Each of a robot's four linear axes finds its home position when a flag on the slide breaks the light in a forked switch. One flag has to suit all four. In mm: x along the flag's blade, y across the fork, z up from the slide's mounting face, with the flag hanging below.

- Slide: M3 threads at x −4, y −6 and −12.
- Three axes move along x. The fork is 5 wide and centred on y 0, its top at z −15 and floor at z −24. The fork's middle must be covered from x 6 to −4.
- The fourth moves along z. Its fork reaches in from the side, from x 1 to a floor at x 10, and at home lies between z −12 and −18.
- 1,200 a year.

A light barrier needs only an opaque blade, so this is an angle of 1 mm DC01, laser cut, bent once and zinc plated. The blade stands in the middle of the 5 mm fork with 2 mm free on either side.

Both arrangements set its size. Its length of 20 mm covers the fourth axis's fork down to −18, and still stays 4 mm off the floor of the other forks. Its width of 16 mm, from x −8 to 8, covers the range along x and clears the side fork's floor by 2 mm.

The foot is 16 mm long and takes two M3 screws in line, so the flag cannot turn. The inside bend radius is 1 mm, and the nearer screw head lies flat, clear of the bend.

CAD program (CadQuery, mm):

```python
"""Home flag."""

import cadquery as cq

CLEARANCE = {3: 3.4, 4: 4.5, 5: 5.5, 6: 6.6, 8: 9}
FLAG_WIDTH = 16
FLAG_DROP = 20
FLAG_FOOT = 15.5
FLAG_T = 1
FLAG_HOLES = [(-4, -6), (-4, -12)]

flag = (
    cq.Workplane("YZ")
    .polyline([
        (FLAG_T / 2, -FLAG_DROP),
        (FLAG_T / 2, 0),
        (-FLAG_FOOT, 0),
        (-FLAG_FOOT, -FLAG_T),
        (-FLAG_T / 2, -FLAG_T),
        (-FLAG_T / 2, -FLAG_DROP),
    ])
    .close()
    .extrude(FLAG_WIDTH / 2, both=True)
)

# bends of one thickness inside
flag = flag.edges("|X and >Y and >Z").fillet(2 * FLAG_T)
flag = flag.edges(cq.selectors.NearestToPointSelector((0, -FLAG_T / 2, -FLAG_T))).fillet(FLAG_T)

flag = (
    flag.faces(">Z")
    .workplane(origin=(0, 0, 0))
    .pushPoints(FLAG_HOLES)
    .hole(CLEARANCE[3], FLAG_T)
)

result = flag
```
